A child steers a toy with this key: press one end for left, the other for right. Two tactile switches lie under it, return it and give the click.

Datum: the pivot axis, y along it, x toward the switches, z toward the thumb.
- Case: face from z 1.0 to 2.5. The opening is a kidney, with ends of radius 4.4 round (-5, 0) and (5, 0.1), and a waist from y -2.2 to 4.1.
- Forks under the face at y -4.1 and 4.9: each 3.4 long and 1.1 wide, with a slot 1.36 wide that opens downward.
- Switches: at x ±6, button tops at z -1.9. They click at 1.6 N, within 0.25 of travel.
- Board: top at z -4.4.
- Beside the ends, under the face: a fork of the remote's other key, from x -9.7 outward, y -2.1 to 1.3 and z -0.7 to 1.0; and a bulge of the case's wall, which comes in to x 9.4 at the face, at y 2.7.

The key is laid in from below before the board, and mustn't fall out or be pulled out through the opening. A hard thumb should press on the board, not on the forks. We build 200,000 a year.

The thumb's force should go straight to the board, so the key stands on a rib under its waist, 1.1 mm thick with a rounded foot, 0.05 above the board. The 1.2 mm trunnions in the forks only guide it.

The outline is the opening less 0.2 all round. The top stands 0.5 above the face, and its sides lean by 4° from the face's inner side upward, so a tilted key doesn't rub. A round nub over each switch ends 0.2 above the button. About 4° of tilt moves it 0.4 mm, which closes that gap and reaches the click.

A pull comes on the trunnions first, which meet the tops of their slots after about 0.1 mm. Should they break, a flange below the face, 0.7 wide and 1.1 thick, still keeps the key in the case. It leaves out the middle, where the forks are, and the ends beyond x ±8, where it would come too close to the other key's fork and the case's bulge. It lies 1.0 under the face, so there is room to tilt.

It is moulded in ABS, hollow, with sides of 1 mm and a top of 1.2. A shallow dimple makes it look like cheese.

The part in build123d (millimetres):

```python
"""Turn rocker."""

from math import acos, atan2, degrees
from build123d import *

DRAFT = 1  # walls along the pull
BOSS_DRAFT = 0.6
WALL = 1  # the key's sides
RIB = 1.1  # the key's rib and flange, and the case's forks
BOARD_T = 0.8
KEY_SWITCH = (4.2, 3.2, 1.8, 2.5)  # length, width, body height, overall height
CHEESE_T = 17.5
CASE_WALL = 1.5
FACE_Z = CHEESE_T - CASE_WALL
TURN_ROCKER = dict(
    at=(7.3, 21.1), angle=-24.5,
    lobes=[(-5, 0, 4.2), (0.5, -3.3, -1.3), (5, 0.1, 4.2), (-1, 9.9, -6)],
    forks=(-4.1, 4.9), flange=(-8, 8), dimples=[(1.8, 1.2, 2.6, 0.3)])
ROCKER_PROUD = 0.5
ROCKER_DRAFT = 4
PIVOT_Z = FACE_Z - 1
TRUNNION_D = 1.2
FORK = (3.4, RIB, 1.7)
ROCKER_FLANGE = (0.7, RIB)  # reach and thickness
KEY_SPAN = 6  # from the pivot to each switch
KEY_PLAY = 0.2  # over each switch
NUB_D = 1.8
PIVOT_RIB = (-1.8, 1.4)  # along the pivot
REMOTE_BOARD_Z = 9.8
REMOTE_BOARD_TOP = REMOTE_BOARD_Z + BOARD_T
ACROSS = (90, 0, 0)  # lays a cylinder along y


def box_of(x0, x1, y0, y1, radius=0):
    """A rectangle between the given edges."""
    with BuildSketch() as outline:
        with Locations(((x0 + x1) / 2, (y0 + y1) / 2)):
            Rectangle(abs(x1 - x0), abs(y1 - y0))
        if radius:
            fillet(outline.vertices(), radius)
    return outline.sketch


def level(z, sketch):
    return Plane.XY.offset(z) * sketch


def belt(circles, grow=0):
    """The outline that runs anticlockwise round circles (x, y, radius), grown by so much all round."""
    rings = [(Vector(x, y), r + grow) for x, y, r in circles]
    normals = []
    for (a, ra), (b, rb) in zip(rings, rings[1:] + rings[:1]):
        reach = (ra - rb) / (b - a).length
        normals.append((b - a).normalized().rotate(Axis.Z, -degrees(acos(round(reach) if abs(reach) > 1 - 1e-9 else reach))))
    with BuildSketch() as outline:
        with BuildLine():
            for k, (centre, r) in enumerate(rings):
                before, after = normals[k - 1], normals[k]
                turn = degrees(atan2(after.Y, after.X) - atan2(before.Y, before.X)) % 360 - (360 if r < 0 else 0)
                ThreePointArc(centre + before * r, centre + before.rotate(Axis.Z, turn / 2) * r, centre + after * r)
                following, r_next = rings[(k + 1) % len(rings)]
                if (following + after * r_next - centre - after * r).length > 1e-5:
                    Line(centre + after * r, following + after * r_next)
        make_face()
    return outline.sketch


def dimple_radius(diameter, depth):
    return (diameter**2 / 4 + depth**2) / (2 * depth)


rocker = TURN_ROCKER

top, (reach, thick) = CHEESE_T + ROCKER_PROUD - PIVOT_Z, ROCKER_FLANGE
foot = PIVOT_Z - REMOTE_BOARD_TOP - 0.05
nub = PIVOT_Z - REMOTE_BOARD_TOP - KEY_SWITCH[3] - KEY_PLAY
with BuildPart() as key:
    extrude(level(-thick, belt(rocker["lobes"])), thick + FACE_Z - PIVOT_Z, dir=(0, 0, 1))
    extrude(key.faces().sort_by(Axis.Z)[-1], CASE_WALL + ROCKER_PROUD, taper=ROCKER_DRAFT)
    fillet(key.faces().sort_by(Axis.Z)[-1].edges(), 0.4)
    with BuildSketch():  # flange, clear of the forks
        add(belt(rocker["lobes"], reach))
        Rectangle(FORK[0] + 2, 20, mode=Mode.SUBTRACT)
        add(box_of(*rocker["flange"], -10, 10), mode=Mode.INTERSECT)
    extrude(amount=-thick)
    near, far = rocker["forks"]
    with Locations((0, (near + far) / 2, 0)):
        Cylinder(TRUNNION_D / 2, far - near + FORK[1], rotation=ACROSS)
    extrude(level(-thick, belt(rocker["lobes"], -WALL)), top + thick - 1.2, dir=(0, 0, 1), mode=Mode.SUBTRACT)
    with BuildSketch(Plane.XY.offset(-foot)):  # rib that stands on the board
        add(box_of(-RIB / 2, RIB / 2, *PIVOT_RIB))
    extrude(amount=foot + top - 1.1, taper=-BOSS_DRAFT)
    fillet(key.edges().group_by(Axis.Z)[0].filter_by(Axis.Y), 0.5)
    with BuildSketch(Plane.XY.offset(-nub)):  # a nub over each switch
        with GridLocations(2 * KEY_SPAN, 0, 2, 1):
            Circle(NUB_D / 2)
    extrude(amount=nub + top - 1.1, taper=-DRAFT)
    fillet(key.edges().filter_by(GeomType.CIRCLE).filter_by_position(Axis.Z, -nub - 0.01, -nub + 0.01), 0.5)
    for x, y, d, depth in rocker["dimples"]:
        with Locations((x, y, top - depth + dimple_radius(d, depth))):
            Sphere(dimple_radius(d, depth), rotation=ACROSS, mode=Mode.SUBTRACT)

result = key.part
```
